The hand presses this part of a syrup pump, and it carries the syrup out over a cup. Heights are from the fixed collar's top, on which it seats when locked; it may rise 20 mm above. A 12 mm stem, with a groove 0.24 mm deep from -7.8 to -8.6 mm, narrows above it to 11.8 mm and ends at +4 mm, and its 6 mm valve ball, seated with its centre at -1.8 mm, needs 2 to 3 mm of lift. The collar has two 165° thread segments, 15.2 mm inside, 17.6 mm at the root, 5 mm lead, freed in 270° and holding up to 160 N, and two teeth, 21.2 mm across their tips and 2 mm high. A soft seat of 14.3 mm lies from -7.2 to -9.5 mm. A nozzle with a 6.2 mm spigot, 9 mm long and barbed below, joins 67 mm out at +8 mm. Loads are 100 N on top and 20 N down, 81 mm out. Production is 1,000,000 a year.

Reach, lock and valve stop all meet in one PP moulding, cored from below to keep most walls near 1.4 mm. Three places stay thicker: the arm's end wall, at 3 mm, the spout's roof where the pad rises over it, at up to 3.5 mm, and the hub above the collar, at 2.8 to 3.8 mm. The hub sets the cooling time and can sink the pad's top, so the gate belongs near it. The pad is about 30.5 mm across, with its top at +14 mm. The arm is a channel round a spout tube; with about 80 mm³ of section modulus, 20 N × 62 mm gives some 15 MPa near the pad. The spout's bore narrows from 6 to 4.6 mm, so its 65 mm core draws out at the end.

The hub has a two-start thread of 17.2 mm, overlapping the collar's by 1 mm a side. Freed, its flat lower ends land on the collar's thread and end the stroke. The 14.6 mm tip seals 0.3 mm tight in the soft seat.

The stem is pressed 13 mm deep, 0.2 mm tight, and held by a small bead. A 2.4 mm stud above it gives the ball 2.5 mm of lift. A ring seats on the collar, and two slotted tabs carry the ribs that click past its teeth.

The model, in CadQuery:

```python
"""Head. Pad and arm, hollow from below, round the spout and the hub."""

from math import radians, sin, tan
import cadquery as cq

DRAFT, LONG_DRAFT = 1, 0.6  # degrees; the second on long cores
WALL = 1.2
PLAY = 0.2  # a side, where pieces run in each other or must click home
GRIP = 0.2  # interference on the diameter, where two mouldings seal on each other
FLANGE_Z = 100
FLANGE_T = 1.5
NECK_H = 10
SEAT_ANGLE, LIFT = 40, 2.5  # half the cone's angle
OUTLET_BALL = 6
OUTLET_MOUTH = 9.2
LIP_Z = 21
SKIRT_L = 5
WEB_T = 1.6
STEM_D = 12
SEAT_DEPTH = 5
BARB, BARB_L = 0.24, 1.6  # a bead in the hub snaps into the stem's groove
COLLAR_T = 1.6
HUB_D, HUB_L, HUB_STEP, SEAL_D, SEAL_L = 14.8, 9, 4, 14.6, 1.8
LOCK_D, LOCK_LEAD, LOCK_CREST, LOCK_FLANK = 17.2, 5, 0.65, 25
HUB_ARC = 240
UNLOCK = 270
DETENT = 0.7
DETENT_TIP = 0.5
DETENT_FLANK = 55
TAB_W, TAB_SLOT = 11, 1.4
PAD_D, PAD_RIM, PAD_TOP, EDGE_R, BLEND_R = 30.6, 1, 14, 2.4, 13
ARM_W, ARM_TOP, ARM_LOW, TIP_W, TIP_LOW, SEAM_X = 14, 12, 3, 13, 4, -67
CROWN_X, RIM_X = (-23, -7), (-19, -14)  # where the pad's top and rim run into the arm
SPOUT_D, END_WALL = 8, 3
HEAD_T, SPOUT_BORE, RING_D, RING_BORE, STUD_D = 1.4, 6, 24, 21.6, 2.4
CATCH_X = 2
CATCH_L = 2
CATCH_W = 3.4


def ball_over(mouth, ball):
    """Height of a seated ball's centre over the mouth of its cone."""
    return ball / 2 / sin(radians(SEAT_ANGLE)) - mouth / 2 / tan(radians(SEAT_ANGLE))


FLANGE_TOP = FLANGE_Z + FLANGE_T
NECK_TOP = FLANGE_TOP + NECK_H
COLLAR_Z = NECK_TOP + PLAY + COLLAR_T
STEM_Z = LIP_Z + SKIRT_L + WEB_T
STEM_L = COLLAR_Z + HUB_STEP - STEM_Z
OUTLET_Z = STEM_Z + STEM_L - SEAT_DEPTH + ball_over(OUTLET_MOUTH, OUTLET_BALL)
LOCK_BORE = HUB_D + 2 * PLAY
LOCK_DEPTH = LOCK_LEAD * UNLOCK / 360 + LOCK_CREST + (LOCK_D - LOCK_BORE) / 2 * tan(radians(LOCK_FLANK))
SPOUT_Z = (ARM_TOP + TIP_LOW) / 2


def profile(*points):
    """Half a section of a round piece, through corners (diameter, height)."""
    return cq.Workplane("XZ").polyline([(d / 2, z) for d, z in points]).close()


def turned(*points):
    """The round piece with that profile."""
    return profile(*points).revolve(360, (0, 0, 0), (0, 1, 0))


def taper(length, angle=LONG_DRAFT):
    """What a draft adds to a diameter over that length."""
    return 2 * length * tan(radians(angle))


def pin(d, length):
    """A cone along Z that narrows from d by the draft of a long core."""
    return cq.Solid.makeCone(d / 2, (d - taper(length)) / 2, length)


def trapezoid(crest_d, root_d, crest, flank):
    """Section of a thread: so wide at its crest, with flanks at that angle."""
    half = crest / 2 + abs(root_d - crest_d) / 2 * tan(radians(flank))
    return profile((crest_d, -crest / 2), (root_d, -half), (root_d, half), (crest_d, crest / 2))


def helical(section, radius, lead, angle):
    """That section, wound right-handed from the X axis through the angle."""
    helix = cq.Wire.makeHelix(lead, lead * angle / 360, radius)
    return section.sweep(cq.Workplane(obj=helix), isFrenet=True)


def tooth(tip_d, root_d):
    """Plan of one half of the detent, on the X axis."""
    flank = DETENT + PLAY
    knee, half = tip_d / 2 + flank, DETENT_TIP / 2 + flank / tan(radians(DETENT_FLANK))
    side = [(tip_d / 2, DETENT_TIP / 2), (knee, half), (root_d / 2, half)]
    return cq.Workplane("XY").polyline([(x, -y) for x, y in side] + side[::-1]).close().val()


def rim_side():
    """All that lies above the head's lower edge."""
    return (
        cq.Workplane("XZ")
        .moveTo(RIM_X[0], ARM_LOW)
        .spline(
            [(RIM_X[1], PAD_RIM)],
            tangents=[(RIM_X[0] - SEAM_X, ARM_LOW - TIP_LOW), (1, 0)],
            includeCurrent=True,
        )
        .lineTo(PAD_D, PAD_RIM)
        .lineTo(PAD_D, 3 * PAD_TOP)
        .lineTo(SEAM_X, 3 * PAD_TOP)
        .lineTo(SEAM_X, TIP_LOW)
        .close()
        .extrude(PAD_D, both=True)
    )


def head_body(inset=0):
    """Pad and arm, running on past the seam; with an inset, the room under them."""
    arm = [
        (0, ARM_W / 2 - inset),
        (SEAM_X - 5, TIP_W / 2 - inset),
        (SEAM_X - 5, inset - TIP_W / 2),
        (0, inset - ARM_W / 2),
    ]
    plan = (
        cq.Sketch()
        .circle(PAD_D / 2 - inset)
        .polygon(arm + arm[:1])
        .clean()
        .vertices(cq.selectors.BoxSelector((-PAD_D / 2, -PAD_D, -1), (-1, PAD_D, 1)))
        .fillet(BLEND_R + inset)
    )
    crown = (
        cq.Workplane("XZ")
        .moveTo(CROWN_X[0], ARM_TOP - inset)
        .spline([(CROWN_X[1], PAD_TOP - inset)], tangents=[(1, 0), (1, 0)], includeCurrent=True)
        .lineTo(PAD_D, PAD_TOP - inset)
        .lineTo(PAD_D, -1)
        .lineTo(2 * SEAM_X, -1)
        .lineTo(2 * SEAM_X, ARM_TOP - inset)
        .close()
        .extrude(PAD_D, both=True)
    )
    return (
        cq.Workplane("XY", origin=(0, 0, -1))
        .placeSketch(plan)
        .extrude(PAD_TOP + 2, taper=DRAFT)
        .intersect(crown)
        .faces()
        .filter(lambda f: f.normalAt().z > 0.5)
        .edges("not |Y")  # the rim, without the arm's end and the crown's limits
        .fillet(EDGE_R - inset)
    )


def spout_bore():
    return pin(SPOUT_BORE, -SEAM_X - STUD_D).moved(cq.Location(cq.Plane.named("YZ", (SEAM_X, 0, SPOUT_Z))))


ceiling, root, socket = PAD_TOP - HEAD_T, PAD_TOP - WALL, STEM_D - GRIP
bead, crest = BARB_L - HUB_L, socket - 2 * BARB
chamber, stud = STEM_D - 1.6, OUTLET_Z + OUTLET_BALL / 2 + LIFT - COLLAR_Z

# the spout's tube
tube = (
    cq.Workplane("YZ")
    .moveTo(-SPOUT_D / 2, SPOUT_Z)
    .threePointArc((0, SPOUT_Z - SPOUT_D / 2), (SPOUT_D / 2, SPOUT_Z))
    .lineTo(SPOUT_D / 2 + 0.15, PAD_TOP)
    .lineTo(-SPOUT_D / 2 - 0.15, PAD_TOP)
    .close()
    .extrude(SEAM_X)
)
end, lean = SEAM_X + END_WALL, taper(PAD_TOP, DRAFT) / 2
inside = (
    cq.Workplane("XZ")
    .polyline([(end - lean, -PAD_TOP), (PAD_D, -PAD_TOP), (PAD_D, PAD_TOP), (end + lean, PAD_TOP)])
    .close()
    .extrude(PAD_D, both=True)
)
room = head_body(HEAD_T).intersect(inside).cut(tube)

# its flat end lands on the collar's thread and ends the working stroke
ridge_root = HUB_D - 0.4
ridge = (
    helical(trapezoid(LOCK_D, ridge_root, LOCK_CREST, LOCK_FLANK), (LOCK_D + ridge_root) / 4, LOCK_LEAD, HUB_ARC)
    .intersect(cq.Workplane("XY").box(PAD_D, PAD_D, PAD_TOP, centered=(True, True, False)))
    .translate((0, 0, -LOCK_DEPTH))
)

# seats on the collar when the head is locked; slots free the detent's two tabs
slots = (
    cq.Workplane("XY")
    .rarray(TAB_W + TAB_SLOT, 1, 2, 1)
    .rect(TAB_SLOT, PAD_D)
    .extrude(root, taper=LONG_DRAFT)
)
tooth_foot = tooth(RING_BORE - 2 * PLAY - 2 * DETENT, RING_BORE + 0.6)
tooth_top = tooth_foot.offset2D(taper(root) / 2, "intersection")[0].moved(cq.Location((0, 0, root)))
detent = cq.Workplane(obj=cq.Solid.makeLoft([tooth_foot, tooth_top], True))
ring = (
    turned((RING_BORE, 0), (RING_D, 0), (RING_D + taper(root), root), (RING_BORE - taper(root), root))
    .cut(slots)
    .union(detent.rotate((0, 0, 0), (0, 0, 1), 90))
    .union(detent.rotate((0, 0, 0), (0, 0, 1), 270))
)

hub = turned(
    (0, -HUB_L), (SEAL_D - 0.6, -HUB_L), (SEAL_D - taper(SEAL_L - 0.6), 0.6 - HUB_L), (SEAL_D, SEAL_L - HUB_L),
    (HUB_D, -LOCK_DEPTH - 0.5), (HUB_D, 0), (LOCK_D, 0), (LOCK_D + taper(root, DRAFT), root), (0, root))

# Socket for the stem, and the chamber round the stud that limits the outlet ball
stem_room = (
    turned(
        (0, -HUB_L), (STEM_D, -HUB_L), (crest, bead - 0.8), (crest, bead - 0.4), (socket, bead),
        (socket - taper(HUB_STEP - bead - 1), HUB_STEP - 1), (crest, HUB_STEP), (chamber, HUB_STEP),
        (chamber - taper(ceiling - HUB_STEP, DRAFT), ceiling), (STUD_D + taper(ceiling - stud, DRAFT), ceiling),
        (STUD_D, stud), (0, stud))
    .faces(">Z").edges(cq.selectors.RadiusNthSelector(-1)).fillet(0.5)
    .faces(">Z").edges(cq.selectors.RadiusNthSelector(0)).fillet(0.4)
)

# window for the nozzle's barb, ahead of the seal
window = cq.Workplane("XY", origin=(SEAM_X + CATCH_X + CATCH_L / 2, 0, SPOUT_Z - SPOUT_D)).box(
    CATCH_L + 2 * PLAY, CATCH_W + 2 * PLAY, SPOUT_D, centered=(True, True, False))

head = (
    head_body()
    .intersect(rim_side())
    .cut(room)
    .union(hub)
    .union(ridge)
    .union(ridge.rotate((0, 0, 0), (0, 0, 1), 180))
    .union(ring)
    .cut(stem_room)
    .cut(cq.Workplane(obj=spout_bore()))
    .cut(window)
)

result = head
```
